Your part is the top plate of a floor pedestal, where four horizontal box beams and the corners of four floor panels meet. Datum: the plate's top face and the pedestal's axis.

- The beams lie on the top face in a cross. Each is 21 mm wide, starts 13.5 mm from the axis and needs at least 20 mm of support.
- One M5 screw (0.8 pitch) per beam comes down 22 mm from the axis and reaches 5.2 mm below the top face.
- The panels' corners stand on the top face in L-shaped strips, whose arms lie 18 to 24 mm from the centre lines and run on past the plate.
- Below is a stud with a 34 mm collar. The collar has a recess 26 mm wide and 1 mm deep, and the plate is joined permanently to the recess floor.

Up to 22,000 N comes down in all, or 4,450 N at 18 mm off the axis. Indoors, 1,200,000 a year.

A 75 mm square gives each beam 24 mm of support and reaches well past the panels' corners. The plate is 3 mm S235, made in a progressive die.

Three millimetres is under four pitches of M5. Each screw hole is therefore necked 1 mm downward, which gives 4 mm, or five pitches, without a thicker plate or loose nuts. The necks are 8 mm across and clear the collar by 1 mm.

Four dents in a cross, 8.5 mm from the axis, form the weld projections. They stand 1 mm below the plate after welding, as deep as the recess, so the plate beds on the collar's rim. A centred load then passes through the rim and not the welds. Under the off-axis load the welds also hold the plate down.

The head is zinc plated after welding to the stud. Four 5.5 mm holes near the corners, 60 mm apart, stay empty.

The part in FreeCAD (millimetres):

```python
"""Head. z = 0 is the top face, which the beams lie on."""

import FreeCAD as App
import Part
from FreeCAD import Vector

SCREW_D = 5
SCREW_AT = 22  # from the pedestal's axis
HEAD_W, HEAD_T, PLATE_R = 75, 3, 1.5
CORNER_HOLE, CORNER_SPAN = 5.5, 60  # corner holes, left empty; the site's earth lead is clamped round the pedestal's tube, further down
DENT_AT, DENT_L, DENT_W, DENT_H = 8.5, 6, 3.8, 1  # weld projections at their height after welding
NECK_H = 1  # necks under the tapped holes make five pitches of thread

Z = Vector(0, 0, 1)


def polar_array(shape):
    return [shape.rotated(Vector(0, 0, 0), Z, angle) for angle in (0, 90, 180, 270)]


r = DENT_W / 2
half = (DENT_L - DENT_W) / 2  # from the dent's centre to the centre of its round end
y0 = DENT_AT - half
profile = Part.makePolygon([
    Vector(-r, y0, -DENT_H),
    Vector(r, y0, -DENT_H),
    Vector(r + DENT_H, y0, 0),
    Vector(-r - DENT_H, y0, 0),
    Vector(-r, y0, -DENT_H),
])
middle = Part.Face(profile).extrude(Vector(0, 2 * half, 0))
end = Part.makeCone(r, r + DENT_H, DENT_H, Vector(0, DENT_AT + half, -DENT_H), Z, 180)
other_end = end.rotated(Vector(0, DENT_AT, 0), Z, 180)
dents = polar_array(middle.fuse([end, other_end]).removeSplitter())

head = Part.makeBox(HEAD_W, HEAD_W, HEAD_T, Vector(-HEAD_W / 2, -HEAD_W / 2, -HEAD_T))
head = head.makeFillet(PLATE_R, [e for e in head.Edges if e.BoundBox.ZLength > HEAD_T / 2])

depth = HEAD_T + NECK_H
screw_pos = Vector(SCREW_AT, 0, -depth)
necks = polar_array(Part.makeCylinder((SCREW_D + HEAD_T) / 2, depth, screw_pos))
screw_holes = polar_array(Part.makeCylinder(SCREW_D / 2, depth, screw_pos))
corner_holes = polar_array(
    Part.makeCylinder(CORNER_HOLE / 2, depth, Vector(CORNER_SPAN / 2, CORNER_SPAN / 2, -depth))
)

head = head.fuse([d.translated(Vector(0, 0, -HEAD_T)) for d in dents] + necks)
head = head.cut(dents + screw_holes + corner_holes).removeSplitter()

result = head
Part.show(result)
```
